Where wires pass through the 15 mm steel base plate of a small press, they need a lining: in one hole a 3 mm screened sensor lead slides up to 29 mm with every stroke, in the other lies a thin twisted pair. Both holes are 10.2 mm across and open to 12.5 over the top 2 mm; on the plate's upper face a flat metal strip begins 4 mm to one side of the axis of one hole, and under the plate a casing's wall stands 7 mm from the axis of the other. The lining must stay put when the lead drags on it in either direction, and come out for service; with two in each machine, 600 are needed a year.

The sliding lead decides the material. Acetal is smooth and hard enough not to be cut by the screened lead, and it turns cleanly from rod, which suits 600 a year without a mould.

The bore is 6.5 mm, so a 3 mm lead runs loosely, and both mouths are rounded to 0.8 mm because the lead bends there as it slides.

A head of 12 x 1.8 mm sits in the 2 mm recess, 0.2 below the plate's face, so the strip lies flat across it. The head stops the bush from being dragged down. Against being dragged up, the tail stands 3.5 mm out below the plate and has a groove of 9.6 mm diameter for a standard 10 mm circlip, which bears on the plate after 0.2 mm of play. The clip's lugs reach 8.1 mm from the axis, so beside the casing, whose wall stands at 7, it goes on with its lugs turned away from the wall; its back reaches only 6.6.

The 10 mm body is loose in its hole. No press fit squeezes the bore, and the bush lifts out once the clip and any strip above are off.

The part in OpenSCAD (millimetres):

```openscad
// Cable bush.

$fn = 96;

CIRCLIP = [9.6, 1.1, 1];  // DIN 471, for a 10 mm shaft: groove, its width, thickness
FINE_EDGE = 0.3;
BASE_T = 15;

// cable bushes
LINER_D = 10;
LINER_BORE = 6.5;
LINER_MOUTH_R = 0.8;
LINER_HEAD_D = 12;
LINER_HEAD_T = 1.8;
LINER_TAIL = 3.5;
LINER_PLAY = 0.2;
LINER_SINK = [12.5, 2];
LINER_HEAD_Z = BASE_T - LINER_SINK[1];
LINER_GROOVE_Z = -LINER_PLAY - CIRCLIP[2];

groove = CIRCLIP[0];
width = CIRCLIP[1];
top = LINER_HEAD_Z + LINER_HEAD_T;

// The points of an arc about a centre, from one angle to another.
function arc(centre, r, from, to, steps = 24) =
    [for (i = [0 : steps]) let (a = from + (to - from) * i / steps)
        centre + r * [cos(a), sin(a)]];

module bush() {
    mouth_x = LINER_BORE / 2 + LINER_MOUTH_R;
    rotate_extrude()
        polygon(concat(
            // bore, with its rounded mouths
            arc([mouth_x, -LINER_TAIL + LINER_MOUTH_R], LINER_MOUTH_R, 270, 180),
            arc([mouth_x, top - LINER_MOUTH_R], LINER_MOUTH_R, 180, 90),
            [
                // head
                [LINER_HEAD_D / 2 - FINE_EDGE, top],
                [LINER_HEAD_D / 2, top - FINE_EDGE],
                [LINER_HEAD_D / 2, LINER_HEAD_Z],
                [LINER_D / 2, LINER_HEAD_Z],
                // circlip groove
                [LINER_D / 2, LINER_GROOVE_Z + width],
                [groove / 2, LINER_GROOVE_Z + width],
                [groove / 2, LINER_GROOVE_Z],
                [LINER_D / 2, LINER_GROOVE_Z],
                // tail
                [LINER_D / 2, -LINER_TAIL + FINE_EDGE],
                [LINER_D / 2 - FINE_EDGE, -LINER_TAIL]
            ]
        ));
}

bush();
```
